A mast on top of a machine cabinet holds a camera light and the operator's screen out to the sides. This note covers its upright.

The upright is welded to a foot plate, 104 mm square, with a 36 mm hole in its middle. From the plate's top face, on the hole's axis, everything is measured upward. At 212 mm the centre line of a level arm meets the upright's. The arm is a square steel tube, 60 x 60 x 3, and its end will be cut to suit your joint. A rib with 80 mm legs braces the corner under the arm.

Seven leads of 3 to 5 mm come up through the foot and must go on into the arm.

The dead load bends the foot with 50 N m. Someone who leans on the screen adds 140 N m, in any direction. Indoors, painted, in plain sight; 120 a year.

The leads decide the joint. A square-cut post under the arm would need a hole cut in the arm's wall; with both tubes mitred at 45 degrees, one hollow opens into the other over the full section.

That calls for the arm's own section, so the post is S235 square tube, 60 x 60 x 3. It measures 212 mm along its axis from the foot to the middle of the mitre. The lower end is cut square for the foot plate. The hollow is 54 mm wide, so the 36 mm hole in the foot stays the narrowest place.

The worst bending is 50 + 140 = 190 N m. The section modulus is about 11,700 mm³. Across the corners the stress is 1.41 times higher than across the flats: 190,000 x 1.41 / 11,700 = 23 MPa, far below the steel's 235.

The post itself has no holes. It is powder coated with the welded mast.

The model, in build123d:

```python
"""Mast post, drawn lying along x: the origin is the middle of the mitre, the foot plate's top face is at x = -212, and the arm leads off toward -z."""

import math
from build123d import *

SKIN = 1.52
TUBE_WALL = 3
TUBE_R = 6
HEIGHT = 1305
MAST_TUBE = 60
MAST_FOOT_T = 9.53
MAST_SEAT = HEIGHT - SKIN
MAST_Z = 1525
CUT = Mode.SUBTRACT


def box_tube(w, h, wall, r, x):
    with BuildSketch(Plane.YZ.offset(x[0])) as section:
        RectangleRounded(w, h, r)
        RectangleRounded(w - 2 * wall, h - 2 * wall, r - wall, mode=CUT)
    extrude(section.sketch, x[1] - x[0])


def mitre(x, across=0, up=0, keep=Keep.BOTTOM):
    split(bisect_by=Plane((x, 0, 0), z_dir=(1, -math.tan(math.radians(across)), -math.tan(math.radians(up)))), keep=keep)


POST_HIGH = MAST_Z - MAST_SEAT - MAST_FOOT_T


def mast_tube(x, wall=TUBE_WALL):
    box_tube(MAST_TUBE, MAST_TUBE, wall, TUBE_R, x)


with BuildPart() as post:
    mast_tube((-POST_HIGH, MAST_TUBE))
    mitre(0, up=45)

result = post.part
```
